On a ride-on mower the control console swings up out of the driver's way. This arm carries it from the pivot.

Datum: the pivot's axis, level and across the mower; arm lowered, x forward, z up.
- Pivot: M12 bolt. A friction washer of 52 mm bears on the inner face, a drum of 97 mm on the outer.
- The drum's two M6 screws end in the arm, 38 mm from the axis, at 158° and 338° from forward.
- A stop pin of 12 mm is fixed in the arm, 33 mm from the axis at 200°. It ends the swing of 80°.
- Console bracket: M8 screws at x, z = 258, 23 and 290, 7.
- The console's underside is at z = 46; a stand's foot lies at z = -56.
- At the joystick, x = 351, a hand pushes 200 N down or 100 N sideways. The console weighs about 4 kg.
- 200 a year, outdoors.

Washer, drum and bracket all want flat faces in one plane, so the arm is a single plate. Round the pivot it is a disc of 44 mm radius, which the drum hides and which holds the drum screws and the stop pin. From there it runs forward to both bracket screws, with its top edge at z = 37, clear of the console.

The push from the side settles the thickness. The weakest place is at the first of three windows, where strips of 10 and 24 mm remain. There 100 N × 285 mm = 28.5 Nm meets 34 × 6² / 6 = 204 mm³, or 140 MPa. So I take 6 mm of S355, which leaves room for the twist that a push above the arm adds. Pushed down, the arm stands on edge and bears far less.

The stop pin then takes (200 × 351 + 40 × 250) / 33 = 2.4 kN, so it gets a reamed hole and is welded in.

The plate is laser-cut, then its M6 holes are tapped; no bend is needed.

The model, in build123d:

```python
"""Console arm, drawn in the mower's own axes: the pivot's axis lies at x = 319, z = 597, and the arm's outer face at y = -470."""

import math
from build123d import *

UP = (0, 0, 1)
AHEAD = (1, 0, 0)
CLEAR = {3: 3.4, 4: 4.5, 5: 5.5, 6: 6.6, 8: 9, 10: 11, 12: 13}  # ISO 273 clearance holes
PIVOT_X = 319
PIVOT_Z = 597
CONSOLE_ARM_Y = 470
CONSOLE_ARM_T = 6


def facing(point, way, across=None):
    """The place at point whose z axis points along way."""
    return Location(Plane(point, z_dir=way, x_dir=across or (AHEAD if abs(Vector(way).normalized().X) < 0.01 else Vector(way).cross(Vector(UP)) if abs(Vector(way).normalized().Z) < 0.99 else Vector(0, 1, 0).cross(Vector(way)))))


def circle_of(count, pcd, z, first=0, down=False):
    return [Rot(0, 0, first + 360 * k / count) * Pos(pcd / 2, 0, z) * Rot(180 * down, 0, 0) for k in range(count)]


def on(bases, places):
    return [base * place for base in bases for place in places]


def side_view(y):
    """The plane at y on which points are (x, z); it faces the right side."""
    return Plane.XZ.offset(-y)


def outline(plane, points):
    """A face through corners (u, v), or (u, v, radius) where the corner is round."""
    corners, edges, runs = [Vector(p[0], p[1]) for p in points], [], []
    for k, corner in enumerate(corners):
        a, b = (corners[k - 1] - corner).normalized(), (corners[(k + 1) % len(corners)] - corner).normalized()
        r, half = points[k][2] if len(points[k]) > 2 else 0, math.radians(a.get_angle(b)) / 2
        runs.append([corner + a * (r / math.tan(half)), corner + (a + b).normalized() * (r / math.sin(half) - r), corner + b * (r / math.tan(half))] if r else [corner])
    for run, following in zip(runs, runs[1:] + runs[:1]):
        edges += [Edge.make_three_point_arc(*run)] if len(run) > 1 else []
        edges += [Edge.make_line(run[-1], following[0])] if (run[-1] - following[0]).length > 1e-6 else []
    return Face(Wire(edges)).moved(Location(plane))


def bores(places, d, depth, above=0.0):
    """Holes down the z axis of each place."""
    return [Solid.make_cylinder(d / 2, depth + above, Plane.XY.offset(-depth)).moved(place) for place in places]


PIVOT = facing((PIVOT_X, -CONSOLE_ARM_Y, PIVOT_Z), (0, -1, 0))
DRUM_H = 34
STOP_R = 33
STOP_D = 12
STOP_ANGLE = 200
DRUM_SCREWS = circle_of(2, 76, DRUM_H - 7, 158)
STOP_PIN = Rot(0, 0, STOP_ANGLE) * Pos(STOP_R, 0, -16)
ARM_SCREWS = [facing((x, -CONSOLE_ARM_Y, z), (0, -1, 0)) for x, z in ((577, 620), (609, 604))]

top, r = 634, 44
with BuildPart() as arm:
    with BuildSketch(side_view(-CONSOLE_ARM_Y)):
        add(outline(Plane.XY, [(PIVOT_X, PIVOT_Z - 38), (620, 591, 14), (632, top, 3), (PIVOT_X, top)]))
        with Locations((PIVOT_X, PIVOT_Z)):
            Circle(r)
            Circle(6.15, mode=Mode.SUBTRACT)
        for x0, x1, low0, low1 in ((385, 427, 590, 595), (440, 476, 598, 602), (488, 528, 604, 607)):
            add(outline(Plane.XY, [(x0, low0, 5), (x1, low1, 5), (x1, 624, 5), (x0, 624, 5)]), mode=Mode.SUBTRACT)
    extrude(amount=-CONSOLE_ARM_T)
    add(bores(ARM_SCREWS, CLEAR[8], CONSOLE_ARM_T), mode=Mode.SUBTRACT)
    add(bores(on([PIVOT], DRUM_SCREWS), 6, DRUM_H), mode=Mode.SUBTRACT)
    add(bores([PIVOT * STOP_PIN * Pos(0, 0, 16)], STOP_D, CONSOLE_ARM_T), mode=Mode.SUBTRACT)

result = arm.part
```
